At the outer end of a cart's driven axle, a sealed ball bearing of 20 × 47 × 14 mm has to be held in line with the axle tube, which is 40 mm outside and 34 mm inside. Measured outward from the tube's end, the bearing fills 8 to 22 mm and a standard 47 mm bore circlip follows it, with a groove 49.5 mm across and 1.85 mm wide; the heads of the wheel's bolts sweep round from 38 mm radius outward, starting at 31 mm. The bearing passes on 1,470 N across the axle and, as an allowance, 400 N along it either way, in dripping air; 800 are needed each year.

A ring of mild steel does all of this, and welds to the tube. Its inner end slips 8 mm over the tube. Next comes a 34 mm bore, which leaves a 6.5 mm shoulder: enough to stop the bearing's outer ring, yet clear of the inner one. The 47 mm seat follows, with the circlip's groove right behind the bearing.

At 56 mm outside, the wall is 4.5 mm round the seat and 3.25 mm at the groove. Beyond the groove 4.15 mm of metal remains to back the circlip. The cup ends 28 mm from the tube's end, short of the bolt heads.

It is turned from thick tube, which saves boring out a solid bar. Shoulder, seat and groove are finished after welding, because the heat would draw a finished seat out of round and out of line.

The part in CadQuery (millimetres):

```python
"""Bearing cup. z runs outward along the axle from its middle; the tube's end lies at z = 230."""

import cadquery as cq

LEAD = 0.5  # lead-in chamfer of seats and shaft ends
B6204 = (20, 47, 14)
CIRCLIP_GROOVE = 49.5
CIRCLIP_SLOT = 1.85
AXLE_TUBE = 40
TUBE_TO = 230
CUP_D, CUP_FROM, CUP_TO, OUTER_BEARING = 56, 222, 258, 238
HUB_FROM = OUTER_BEARING + B6204[2]
BEARING_CUP = [(B6204[1] / 2, CUP_TO), (CUP_D / 2, CUP_TO), (CUP_D / 2, CUP_FROM), (AXLE_TUBE / 2 + 0.1, CUP_FROM), (AXLE_TUBE / 2 + 0.1, TUBE_TO),
               (17, TUBE_TO), (17, OUTER_BEARING), (B6204[1] / 2, OUTER_BEARING)]


cup = (
    cq.Workplane("XZ")
    .polyline(BEARING_CUP)
    .close()
    .revolve(360, (0, 0), (0, 1))
    .faces("<Z or >Z")
    .edges()
    .chamfer(LEAD)
)
circlip_groove = (
    cq.Workplane("XY", origin=(0, 0, HUB_FROM))
    .circle(CIRCLIP_GROOVE / 2)
    .extrude(CIRCLIP_SLOT)
)

result = cup.cut(circlip_groove)
```
